The hollow arm over a cooking pot twists when the stirrer jams, as its lid is held by only four screws. Something inside must stiffen it. One per machine, 150 a year. Positions are (back from the stirrer's axis, up from the arm's underside) in mm.

- The arm's 3 mm side walls are 364 apart inside.
- The floor's upper face is flat at height 3 from 200 to 425, then curves down with a radius of 293 about (425, -290).
- A thick deck fills the arm ahead of 200.
- A drive chain runs lengthwise; its underside is at height 125. A 10 mm cable must pass beneath it.
- Brackets of the motor begin at 775.
- Twist: about 3 kN m at a stall.
- It is put in from above and welded. Steam reaches the outside of the arm only.

An open trough is weak in twist, and a closed box is stiff. So a second floor over the curved one, welded to both walls and to the floor, turns that stretch of the arm into a box.

It is one 2 mm sheet in 304, 364 mm wide, laser-cut and folded twice with 3 mm inside radii. Its flat top lies at height 104, which leaves 21 mm under the chain for the cable. The front leg stands at 220, just behind the deck. The rear leg leans 40 degrees and so meets the curved floor square, which gives an even weld; it stays clear of the motor's brackets.

The box encloses about 364 x 101 mm. At 3 kN m the shear stress in the sheet is 3,000,000 / (2 x 36,800 x 2) = 20 MPa, so 2 mm is enough.

A 6 mm hole in the front leg lets hot air out while the box is welded shut.

The model, in build123d:

```python
"""Arm rib. Stands on the soffit from side to side; its rear leg meets the arch square. Its origin is on the stirrer's axis, at the arm's underside, midway between the walls; x runs back, z up."""

from math import cos, radians, sin
from build123d import *

CAB_X0 = 715
ARM_Y = 185
ARM_T = 3
NOSE_Z = 1541
ARCH_R = 290
ARM_IN = ARM_Y - ARM_T
ARM_RIB_X, ARM_RIB_Z, ARM_RIB_LEAN = 220, 1645, 40  # a rib under the chain closes the arch into a box against the scraper's twist
ARM_RIB_T, ARM_RIB_BEND, ARM_RIB_VENT = 2, 3, 6
Z = Vector(0, 0, 1)


def sind(a):
    return sin(radians(a))


def cosd(a):
    return cos(radians(a))


def polar(r, a):
    return r * cosd(a), r * sind(a)


def strip(points, t, r):
    """The section of a bent sheet: points run along its outside and turn left at each bend of inner radius r."""
    outer = [Vector(p) for p in points]
    lefts = [Z.cross((b - a).normalized()) for a, b in zip(outer, outer[1:])]
    inner = [p + (a + b) * (t / (1 + a.dot(b))) for p, a, b in zip(outer, lefts[:1] + lefts, lefts + lefts[-1:])]
    with BuildSketch(mode=Mode.PRIVATE) as section:
        with BuildLine():
            FilletPolyline(*outer, radius=r + t)
            FilletPolyline(*inner, radius=r)
            Line(outer[0], inner[0])
            Line(outer[-1], inner[-1])
        make_face()
    face = section.sketch.face()
    return face if face.normal_at().Z > 0 else -face


height, arch = ARM_RIB_Z - NOSE_Z, Vector(CAB_X0 - ARCH_R, -ARCH_R)
foot, knee = (arch + polar(r, 90 - ARM_RIB_LEAN) for r in (ARCH_R + ARM_T, (ARCH_R + height) / cosd(ARM_RIB_LEAN)))
with BuildPart() as rib:
    with BuildSketch(Plane.XZ):
        add(strip([foot, knee, (ARM_RIB_X, height), (ARM_RIB_X, ARM_T)], ARM_RIB_T, ARM_RIB_BEND))
    extrude(amount=ARM_IN, both=True)
    with BuildSketch(Plane.YZ.offset(ARM_RIB_X)):
        with Locations((0, height / 2)):
            Circle(ARM_RIB_VENT / 2)  # vents the box while it is welded
    extrude(amount=ARM_RIB_T, mode=Mode.SUBTRACT)

result = rib.part
```
